- Task: carry a 240 mm wheel and pass on the gearbox's torque, without loading the gearbox.
- Datum: inner face of the inner bearing; outward is positive.
- Bearings: two 25 × 52 × 15, at 0 to 15 and 25 to 40. The housing stops the inner one inward and the outer one outward.
- Gearbox: hollow shaft with a 20 bore and a 6 mm keyway, from −19 to −90.
- Wheel hub: 22 bore with a 6 mm keyway, from 40 to 72. It must be clamped endways against the outer bearing.
- Wheel's middle plane: 64.
- Loads: 750 N upward, 670 N sideways at the tyre's foot, 90 N m peak torque.
- Damp floor; 240 needed yearly.

The worst section is the keyed hub seat. At 43.5, where the keyway starts, it bends with 750 × 20.5 + 670 × 120 = 96 N m, about 110 MPa. The peak torque brings it near 140. C45 bears that, and its keyways stand the key pressure.

A 31 collar between the bearings takes thrust both ways, to one bearing or the other. The seats on either side are 25.01 for a light press.

The inner end is turned to 19.9, which leaves 0.05 all round in the gearbox's 20 bore. It reaches to −65, enough for a 32 long key.

That play doesn't keep load off the gearbox. Torque through a single key pushes the axle against the bore. The wheel's loads tilt it too: the bearings' middles are only 25 apart, so the outer one carries (750 × 56.5 + 670 × 120) / 25 = 4.9 kN and the inner one 4.2 kN. Each yields about 0.04, which would swing the inner end by 0.08 × 72.5 / 25 + 0.04 = 0.27. The axle therefore misses that part of its task, and presses on the gearbox with roughly 1 kN. No shape of axle cures that within the brief: the bearings' places and the single keyway are given, and more play would only let the key push the axle further off centre.

The lead engineer must choose before axle and gearbox are ordered. One way is to allow the load, and to buy a gearbox whose output bearings are rated for 1.5 kN radially at the axle's inner end; the axle then stays as it is. The other is to hang the gearbox on the axle and hold it by a torque arm alone. That takes a new mounting and a closer fit in the bore, and an arm of 150 would still load the gearbox with 90 / 0.15 = 600 N at peak torque. The first is the simpler. Both give up the rule that the gearbox carries no load.

The outer seat is 31 long against the hub's 32. An M10 screw in the end, with a washer, therefore presses on the hub and not on the axle, and clamps it against the bearing.

Turned from bar, with two keyseats milled on the same side. Zinc keeps off rust; the seats stay bare to hold their size.

The part in build123d (millimetres):

```python
"""Axle."""

from collections import namedtuple
from build123d import *

AXLE_BEARING, AXLE_COLLAR, AXLE_COLLAR_L = (25, 52, 15), 31, 10  # 6205
AXLE_IN_D, AXLE_IN_L, AXLE_OUT_D, AXLE_OUT_L = 20, 65, 22, 31
AXLE_PLAY = 0.1  # on the diameter, in the gearbox's hollow shaft
HUB_L = 32
IN_KEY, OUT_KEY = (6, 6, 32, 3.5), (6, 6, 25, 3.5)  # DIN 6885 A: width, height, length, depth in the shaft
HUB_AT = 2 * AXLE_BEARING[2] + AXLE_COLLAR_L
PRESS = 0.02
PITCH = {2.5: 0.45, 3: 0.5, 4: 0.7, 5: 0.8, 6: 1, 8: 1.25, 10: 1.5}
TAP_DRILL = {2.5: 2.05, 3: 2.5, 4: 3.3, 5: 4.2, 6: 5, 8: 6.8, 10: 8.5}
UP, DOWN = (0, 0, 1), (0, 0, -1)
HANG = (Align.CENTER, Align.CENTER, Align.MAX)


def outline(points, plane=Plane.XY):
    """A face through (u, v) points. A third number rounds that corner, or chamfers it if negative."""
    if sum(a[0] * b[1] - a[1] * b[0] for a, b in zip(points, points[1:] + points[:1])) < 0:
        points = points[::-1]
    with BuildSketch(plane) as sketch:
        with BuildLine():
            Polyline([p[:2] for p in points], close=True)
        make_face()
        for u, v, *size in points:
            if size and size[0]:
                corner = sketch.vertices().sort_by_distance((u, v, 0))[0]
                fillet(corner, size[0]) if size[0] > 0 else chamfer(corner, -size[0])
    return sketch.sketch


def profile(points):
    """Half section of a round piece through (diameter, z) points."""
    return outline([(d / 2, *rest) for d, *rest in points], Plane.XZ)


Bore = namedtuple("Bore", "at along d depth thread pilot sink reamed fine", defaults=(False, 0, 0, False, 0))


def tapped(places, along, size, depth, blind=False):
    return [Bore(at, along, size, depth, True, blind * (depth + 3 * PITCH[size])) for at in places]


def mouth(hole, back=0):
    """The place of a screw in a hole: z points out of it."""
    return Plane(Vector(hole.at) - Vector(hole.along) * back, z_dir=-Vector(hole.along)).location


def drill(holes):
    """Cuts holes in the part that is being built."""
    for kind in dict.fromkeys(h[2:] for h in holes):
        d, depth, thread, pilot, sink, *_ = kind
        with Locations(*[mouth(h) for h in holes if h[2:] == kind]):
            Cylinder(d / 2, depth, align=HANG, mode=Mode.SUBTRACT)
            if thread and pilot:
                Cylinder(TAP_DRILL[d] / 2, pilot, align=HANG, mode=Mode.SUBTRACT)
            if sink:
                Cone(d / 2, sink / 2, (sink - d) / 2, align=HANG, mode=Mode.SUBTRACT)


AXLE_END = HUB_AT + AXLE_OUT_L
AXLE_KEYS = [(AXLE_IN_D, -AXLE_IN_L + 5 + IN_KEY[2] / 2, IN_KEY), (AXLE_OUT_D, HUB_AT + HUB_L / 2, OUT_KEY)]  # diameter, middle, key
AXLE_HOLES = tapped([(0, 0, AXLE_END)], DOWN, 10, 22, blind=True)


def axle_profile():
    seat, width = AXLE_BEARING[0] + PRESS / 2, AXLE_BEARING[2]
    return [(0, -AXLE_IN_L), (AXLE_IN_D - AXLE_PLAY, -AXLE_IN_L, -1), (AXLE_IN_D - AXLE_PLAY, 0, 1), (seat, 0, -0.8), (seat, width), (AXLE_COLLAR, width, -0.5), (AXLE_COLLAR, HUB_AT - width, -0.5),
            (seat, HUB_AT - width), (seat, HUB_AT - 1.5), (AXLE_OUT_D - PRESS, HUB_AT), (AXLE_OUT_D - PRESS, AXLE_END, -1), (0, AXLE_END)]


def key_seat(d, z, key):
    return Plane((d / 2 - key[3], 0, z), x_dir=UP, z_dir=(1, 0, 0))


points = axle_profile()
keys = AXLE_KEYS
holes = AXLE_HOLES

with BuildPart() as shaft:
    revolve(profile(points), Axis.Z)
    for d, z, key in keys:
        with BuildSketch(key_seat(d, z, key)):
            SlotOverall(key[2], key[0])
        extrude(amount=key[1], mode=Mode.SUBTRACT)
    drill(holes)

result = shaft.part
```
